In a two-jaw gripper this piece carries the left finger along a crossbar. Datum: the gripper's turning axis at the crossbar's front face; sizes run outboard and up, with the jaw open.

- Guide block: face 10 mm ahead; M3 threads at 119 and 135 outboard, heights 16 and 31.
- Finger: bolted on in front, its back 16 mm ahead. M4 screws at 110 outboard, heights 11 and −12; 3 mm dowels at heights 4 and −5.
- Crossbar: heights 13 to 34, 10 mm thick.
- A link behind the crossbar pulls the jaw 10 mm inward with 45 N. Its M4 shoulder screw stands at 134 outboard, height 4.5, on a face 22.1 mm behind the datum.
- The workpiece adds 20 N and twists the finger's seat by up to 2.2 Nm.
- It turns with the gripper, so keep it light. One a year.

The pull comes from behind the crossbar and the finger sits in front, so the piece has to reach round the bar. A lug of 14 × 13 mm passes under it with 2 mm of clearance and ends in the link's face. The 45 N acts about 34 mm from the front plate: 1,530 / 425 = 3.6 MPa.

The front plate is 6 mm thick, which gives the finger's M4 screws 6 mm of thread. At the finger's seat it is 18 mm wide; less a 3 mm dowel hole, 2.2 Nm gives 2,200 / 90 = 24 MPa.

Milling from one piece of aluminium 6061-T6 keeps it light and holds the link's face true to the guide. The plate is stepped below the guide block, so only the finger's side runs down. The step's inside corner has a 4.5 mm radius for an 8 mm cutter. The M3 heads are sunk 3 mm, and the dowels are pressed in. The piece weighs about 44 g. A 5 mm pad above the finger and a drilled tab at the outer end would hold nothing and add about 7 g, so it has neither.

The model, in build123d:

```python
"""Following carrier."""

from build123d import *

X = Vector(1, 0, 0)
Y = Vector(0, 1, 0)
SIDES = (-1, 1)
PITCH = {3: 0.5, 4: 0.7, 5: 0.8, 6: 1, 8: 1.25}
CLEARANCE = {3: 3.4, 4: 4.5, 5: 5.5, 6: 6.6}
COUNTERBORE = {3: 6.5, 4: 8, 5: 9.5, 6: 11}
TIGHT = -0.02
CORNER = 4.5  # inside corners that a cutter of 8 leaves
CROSSBAR_T = 10
GRIP_RAIL_Z = 23.5
GRIP_BLOCK_X = 127
GRIP_BLOCK_H = 10
GRIP_BLOCK_HOLES = (16, 15)
GRIP_CARRIER_T, GRIP_CARRIER_X, GRIP_CARRIER_Z, GRIP_KNEE = 6, (101, 141), (-20, 37), (119, -2)
FINGER_SCREWS = [(110, 11), (110, -12)]
FINGER_DOWEL_D, FINGER_DOWELS = 3, [(110, 4), (110, -5)]
LUG_X = 135
LUG_TOP = 50
ROCKER_T = 12
LINK_PLAY = 0.1
LINK_Y = CROSSBAR_T + LINK_PLAY + ROCKER_T  # the faces that the links' screws stand on
LINK_LUG_X, LINK_LUG_TOP, LINK_LUG_PIN = 127, 11, (134, 4.5)
LUG_ENDS = {s: (s * LINK_LUG_PIN[0], LINK_LUG_PIN[1]) for s in SIDES}


def span(size):
    """A pair stands as it is; a single size lies about the middle."""
    return sorted(size) if isinstance(size, (tuple, list)) else (-size / 2, size / 2)


def seats(points, way, sink=0):
    """Places whose -z points along way, sunk so far below each point."""
    across = X if abs(way.X) < 0.9 else Y
    return [Plane(Vector(p) + way * sink, x_dir=across, z_dir=-way).location for p in points]


def square_of(w, h=None):
    return [(i * w / 2, j * (h or w) / 2) for i in SIDES for j in SIDES]


def block(x, y, z, mode=Mode.ADD):
    x, y, z = span(x), span(y), span(z)
    with Locations((x[0], y[0], z[0])):
        Box(x[1] - x[0], y[1] - y[0], z[1] - z[0], align=Align.MIN, mode=mode)


def rods(d, points, way, length, sink=0, mode=Mode.ADD):
    with Locations(*seats(points, way, sink)):
        Cylinder(d / 2, length, align=(Align.CENTER, Align.CENTER, Align.MAX), mode=mode)


def drill(d, points, way, depth, sink=0):
    rods(d, points, way, depth, sink, Mode.SUBTRACT)


def tap(m, points, way, depth):
    """A blind thread over its deeper tap hole."""
    drill(m, points, way, depth)
    drill(round(m - PITCH[m], 1), points, way, depth + 2.5 * PITCH[m])


def counterbore(m, points, way, through, depth=None):
    drill(CLEARANCE[m], points, way, through)
    drill(COUNTERBORE[m], points, way, depth or m + 0.5)


def outline(plane, corners):
    """A sketch through corners (u, v) or (u, v, radius)."""
    with BuildSketch(plane) as sketch:
        Polygon(*[c[:2] for c in corners], align=None)
        for u, v, radius in [c for c in corners if len(c) == 3]:
            fillet(sketch.vertices().sort_by_distance((u, v, 0))[0], radius)
    return sketch.sketch


def upright(points, y):
    return [(u, y, v) for u, v in points]


CARRIER_FACE = -GRIP_BLOCK_H - GRIP_CARRIER_T


def carrier_screws(side):
    return [(side * GRIP_BLOCK_X + x, CARRIER_FACE, GRIP_RAIL_Z + z) for x, z in square_of(*GRIP_BLOCK_HOLES)]


def carrier_body(side, lug=False):
    (inner, outer), (low, top), (knee_x, knee_z) = GRIP_CARRIER_X, GRIP_CARRIER_Z, GRIP_KNEE
    corners = [(inner, low), (knee_x, low), (knee_x, knee_z, CORNER), (outer, knee_z)]
    corners += ([(outer, LUG_TOP), (LUG_X, LUG_TOP), (LUG_X, top, CORNER)] if lug else [(outer, top)]) + [(inner, top)]
    extrude(outline(Plane.XZ.offset(GRIP_BLOCK_H), [(side * c[0], *c[1:]) for c in corners]), GRIP_CARRIER_T, dir=-Y)
    block((side * LINK_LUG_X, side * outer), (-GRIP_BLOCK_H, LINK_Y), (knee_z, LINK_LUG_TOP))  # reaches under the crossbar to the link
    tap(4, upright([LUG_ENDS[side]], LINK_Y), -Y, 7)
    counterbore(3, carrier_screws(side), Y, GRIP_CARRIER_T, 3)
    drill(4, [(side * x, CARRIER_FACE, z) for x, z in FINGER_SCREWS], Y, GRIP_CARRIER_T)
    drill(FINGER_DOWEL_D + TIGHT, [(side * x, CARRIER_FACE, z) for x, z in FINGER_DOWELS], Y, GRIP_CARRIER_T)


with BuildPart() as carrier:
    carrier_body(-1)

result = carrier.part
```
